This is the floor of a filming quadcopter's electronics bay. Positions are in mm from the frame's centre, x forward, y left.
- M3 standoffs at (48, ±13), (-11, ±12.5) and (-72.5, ±24); M3 nose screws at (97, ±14.3).
- Flight boards: M3 on a 30.5 square centred at x = 17. Regulator: M2 at (-61.8, ±11.8) and (-35.2, 0).
- Servo, 20 high, at x 54.4 to 94.4, y -22 to 18.5. It slides 0.6 either way. The bay is also 20 high, and the servo must clear its roof by 0.5.
- Upright tabs: 3 × 4 at x 98.2 to 101.2, y ±8; 11 × 2 at x 64 to 75, y 19.5.
- Battery plug, 15.8 wide, reaching back to x = -88.
- Soft front feet at (64.5, ±36.5), heading 55° outward, each hooking behind a tongue 9 wide through a 6.2 throat.
- One foot may take the whole craft, 18 N.
- Outdoor use; as light as possible; 300 a year.

Everything in the bay is located from this plate, so it's one flat piece of 7075-T6, 2.5 mm thick, routed in one set-up and anodised.

The servo is as high as the bay. A recess 0.5 mm deep gives it its clearance above and leaves 2 mm of plate. The recess is longer than the servo, so that it can slide. Its corners are cut to 1.05 mm radius, as in the tab slots. At 2.1 mm the front left one would stop the servo after 0.46 mm of its 0.6 mm forward slide, even with the servo's own lower edges rounded to 1.5 mm and its ends chamfered by 0.4 mm; at 1.05 mm the servo stays 0.3 mm clear over the whole slide.

Each front foot sits on an outrigger that ends in a paddle 11 × 9 mm behind a 6 mm neck. With 18 N on one foot, the neck sees 18 × 12 / (6 × 2.5² / 6) = 35 MPa.

Tab slots are 0.1 mm longer and 0.25 mm wider than the tabs. Their corners are relieved to 1.05 mm radius, because a round cutter can't leave them square. Two windows under servo and boards and two triangles behind take out weight between the screw places. The plate is 45 mm wide along the bay and, apart from the outriggers, broadens only at the rear standoffs.

The model, in build123d:

```python
"""Bottom plate."""

from functools import cache
from math import cos, radians, sin, sqrt
from build123d import *

SIDES = (1, -1)  # left, right
SHEET_T = 2.5
BRACKET_T = 4
SERVO_PLATE_T = 2
FOOT_H = 5.5
BAY_Z = FOOT_H + SHEET_T
M2_CLEAR = 2.2
M3_CLEAR = 3.2
TAB_PLAY, THICKNESS_PLAY, CUTTER_RELIEF = 0.1, 0.25, 1.05  # along a tab, across its raw sheet, and the radius in inside corners
FRONT_POST = (48, 13)
LEAF_POST = (-11, 12.5)
TAIL_POST = (-72.5, 24)
NOSE_SCREW = (97, 14.3)
BAY_HALF = 22.5
NOSE_FRONT = 103
OUTRIGGER, OUTRIGGER_ANGLE, PADDLE_L, PADDLE_W = (64.5, 36.5), 55, 12, 9
STACK_X, STACK_PITCH = 17, 30.5
REGULATOR_X = -48.5
REGULATOR_HOLES = [(-13.3, 11.8), (-13.3, -11.8), (13.3, 0)]
PLUG_X = -80
PLUG_L = 16
PIVOT_X, PIVOT_Z, CENTRES = 112, 39, 35
SERVO_L, SERVO_W, SERVO_H, SERVO_NOSE, SERVO_FACE = 40, 40.5, 20, 10, -22  # a twin-shaft robot servo, which has no lugs
SERVO_RELIEF, SERVO_SLIDE = 0.5, 0.6  # it lies in a recess, clear of the mid plate, and slides either way to take the belt
SERVO_Z = BAY_Z - SERVO_RELIEF + SERVO_H / 2
SERVO_X = PIVOT_X - sqrt(CENTRES ** 2 - (PIVOT_Z - SERVO_Z) ** 2)
SERVO_BACK, SERVO_IDLE = SERVO_NOSE - SERVO_L, SERVO_FACE + SERVO_W
SERVO_TAB = (64, 75)
BRACKET_IN, BRACKET_BACK, BRACKET_TAB = 6, 95, (98.2, 101.2)  # the shoulders behind the tabs stand beside the nose screws


def polar(r, angle):
    return r * cos(radians(angle)), r * sin(radians(angle))


def both(*points):
    """Places on the left side, with their twins on the right."""
    return [(x, side * y) for x, y in points for side in SIDES]


def square(pitch, x=0):
    return both((x - pitch / 2, pitch / 2), (x + pitch / 2, pitch / 2))


def outline(corners):
    """A face through corners (x, y) or (x, y, radius)."""
    with BuildSketch() as face:
        with BuildLine():
            FilletPolyline(*[c[:2] for c in corners], radius=[c[2] if len(c) > 2 else 0 for c in corners], close=True)
        make_face()
    flat = face.sketch.face()
    return flat if flat.normal_at().Z > 0 else -flat


def mirrored(half):
    """The corners of a left half, followed by those of the right half."""
    return half + [(c[0], -c[1], *c[2:]) for c in reversed(half) if c[1]]


def tab_slot(tab, y, thickness):
    """The slot for an upright's tab, with its corners relieved for the cutter."""
    length, width = tab[1] - tab[0] + TAB_PLAY, thickness + THICKNESS_PLAY
    with BuildSketch() as slot:
        with Locations((sum(tab) / 2, y)):
            Rectangle(length, width)
            with GridLocations(length - 1.4, width - 1.4, 2, 2):
                Circle(CUTTER_RELIEF)
    return slot.sketch


def tab_slots():
    """For the two nose brackets and the servo plate."""
    return [*[tab_slot(BRACKET_TAB, side * (BRACKET_IN + BRACKET_T / 2), BRACKET_T) for side in SIDES], tab_slot(SERVO_TAB, SERVO_IDLE + SERVO_PLATE_T / 2, SERVO_PLATE_T)]


def panel(x0, x1, y0, y1, radius=2.1):
    return outline([(x0, y0, radius), (x1, y0, radius), (x1, y1, radius), (x0, y1, radius)])


def on_outrigger(along, across, radius):
    c, s = polar(1, OUTRIGGER_ANGLE)
    return OUTRIGGER[0] + along * c - across * s, OUTRIGGER[1] + along * s + across * c, radius


PADDLE_NECK, PADDLE_HEEL = 3, 1 - PADDLE_L / 2
REGULATOR_SCREWS = [(REGULATOR_X + x, y) for x, y in REGULATOR_HOLES]


def paddle(grow, heel_r):
    """The end of an outrigger, which the front foot wraps: corners along and across it."""
    l, w = PADDLE_L / 2 + grow, PADDLE_W / 2 + grow
    return [(PADDLE_HEEL - grow, -w, heel_r), (l, -w, 3 + grow), (l, w, 3 + grow), (PADDLE_HEEL - grow, w, heel_r)]


def servo_recess():
    """Face and depth. Its corners are tight, so that they don't stop the servo's slide."""
    return panel(SERVO_X + SERVO_BACK - SERVO_SLIDE - 0.5, BRACKET_BACK, SERVO_FACE - 2.2, SERVO_IDLE + 0.3, CUTTER_RELIEF), SERVO_RELIEF


@cache
def make_bottom_plate():
    neck = [(-12, -PADDLE_NECK, 2), (PADDLE_HEEL, -PADDLE_NECK, CUTTER_RELIEF), *paddle(0, 0.3), (PADDLE_HEEL, PADDLE_NECK, CUTTER_RELIEF)]
    outrigger = [on_outrigger(*c) for c in neck]
    with BuildPart() as plate:
        with BuildSketch():
            add(outline(mirrored([(NOSE_FRONT, 16.5, 4), (88, BAY_HALF, 20), (66, BAY_HALF, 2), *outrigger, (51.5, BAY_HALF, 5), (-62, BAY_HALF, 8),
                                  (-70, 29, 4), (-77.5, 28, 4), (-77.5, 15, 4), (PLUG_X - PLUG_L / 2, 11, 3)])))
            add(tab_slots(), mode=Mode.SUBTRACT)
            for side in SIDES:
                add(outline([(-11, side * 14, 1.2), (-54, side * 14, 2), (-54, side * 3.5, 2)]), mode=Mode.SUBTRACT)
            add([panel(61, 87, -13, 13, 5), panel(-3, 42, -10, 10, 5)], mode=Mode.SUBTRACT)
        extrude(amount=SHEET_T)
        face, depth = servo_recess()
        extrude(Pos(0, 0, SHEET_T) * face, -depth, mode=Mode.SUBTRACT)
        with Locations(*both(TAIL_POST, NOSE_SCREW, FRONT_POST, LEAF_POST), *square(STACK_PITCH, STACK_X)):
            Hole(M3_CLEAR / 2)
        with Locations(*REGULATOR_SCREWS):
            Hole(M2_CLEAR / 2)
    return plate.part


result = make_bottom_plate()
```
